In a pallet lift, two parallel shafts 360 mm apart must rock together. At each side of the vehicle a tie joins equal arms on both shafts; 2,000 ties a year.

Each arm ends in a hardened 20 mm pin that points outward. The pins travel 60 mm lengthwise and stay 74 to 80 mm above the shafts' axes. The bearing blocks below reach 40 mm above those axes. Sideways there are 31 mm between the arm's face and the frame's rail, which must also hold the pin's end and whatever keeps the tie on.

The load always pulls: up to 5 kN a tie with the pallet off centre, 500,000 times. Nobody will grease it. If the two ties differ in length, they fight each other.

A pull of 5 kN is small for steel, so bearing pressure and equal length set the design.

Each eye takes a lined bush, 20 x 23 x 10 mm, which runs dry. It bears 5,000 / (20 x 10) = 25 MPa. The rod is 12 mm thick, so the bush lies 1 mm inside each face, and more than half of the sideways room is left for the pin's end and its ring.

The eyes are 38 mm across. Their weakest section is (38 - 23) x 12 = 180 mm², or 28 MPa. The shank is 22 mm high, at 19 MPa. The eyes reach 19 mm below the pins, well above the bearing blocks.

The outline is laser-cut from S355 plate, without the bores, since a reamer would follow a laser-cut hole and keep its error of place. Both eyes are then drilled and reamed through the guide bushes of one jig, which gives every rod the same 360 mm between centres. Both bores have lead-ins for pressing the bushes.

CAD program (FreeCAD, mm):

```python
"""Tie rod."""

import math

import FreeCAD as App
import Part
from FreeCAD import Vector

LEAD_IN = 0.5
SHAFT_Y = (-254, 106)
ROD_T = 12
PIN_D = 20
EYE_D = {20: 38, 25: 44}
BUSH_OUTSIDE = {20: 23, 25: 28}


def holes(shape, points, d, z0, z1):
    for x, y in points:
        shape = shape.cut(Part.makeCylinder(d / 2, z1 - z0, Vector(x, y, z0)))
    return shape


def sunk_holes(shape, points, d, z0, z1):
    """Holes with a 90 degree countersink at z1: a lead-in."""
    depth = LEAD_IN
    shape = holes(shape, points, d, z0, z1)
    for x, y in points:
        shape = shape.cut(Part.makeCone(d / 2, d / 2 + depth, depth, Vector(x, y, z1 - depth)))
    return shape


length = SHAFT_Y[1] - SHAFT_Y[0]
shank = 22
pin = PIN_D
t = ROD_T
eye_r = EYE_D[pin] / 2
fillet_r = 10


def neck(x, along, side):
    """Points of the fillet between the eye at x and the shank: on the eye, midway, on the shank."""
    cy = shank / 2 + fillet_r
    cx = math.sqrt((eye_r + fillet_r) ** 2 - cy ** 2)
    a_eye = math.atan2(-cy, -cx)
    a_mid = (a_eye - math.pi / 2) / 2
    local = [
        (cx + fillet_r * math.cos(a), cy + fillet_r * math.sin(a))
        for a in (a_eye, a_mid, -math.pi / 2)
    ]
    return [Vector(x + along * px, side * py, 0) for px, py in local]


ends = [(0, 0), (length, 0)]
left_low = neck(0, 1, -1)
right_low = neck(length, -1, -1)
right_high = neck(length, -1, 1)
left_high = neck(0, 1, 1)

plan = Part.Wire([
    Part.Arc(left_high[0], Vector(-eye_r, 0, 0), left_low[0]).toShape(),
    Part.Arc(*left_low).toShape(),
    Part.LineSegment(left_low[2], right_low[2]).toShape(),
    Part.Arc(*reversed(right_low)).toShape(),
    Part.Arc(right_low[0], Vector(length + eye_r, 0, 0), right_high[0]).toShape(),
    Part.Arc(*right_high).toShape(),
    Part.LineSegment(right_high[2], left_high[2]).toShape(),
    Part.Arc(*reversed(left_high)).toShape(),
])
piece = Part.Face(plan).extrude(Vector(0, 0, t))
piece = sunk_holes(piece, ends, BUSH_OUTSIDE[pin], 0, t)

result = piece
Part.show(result)
```
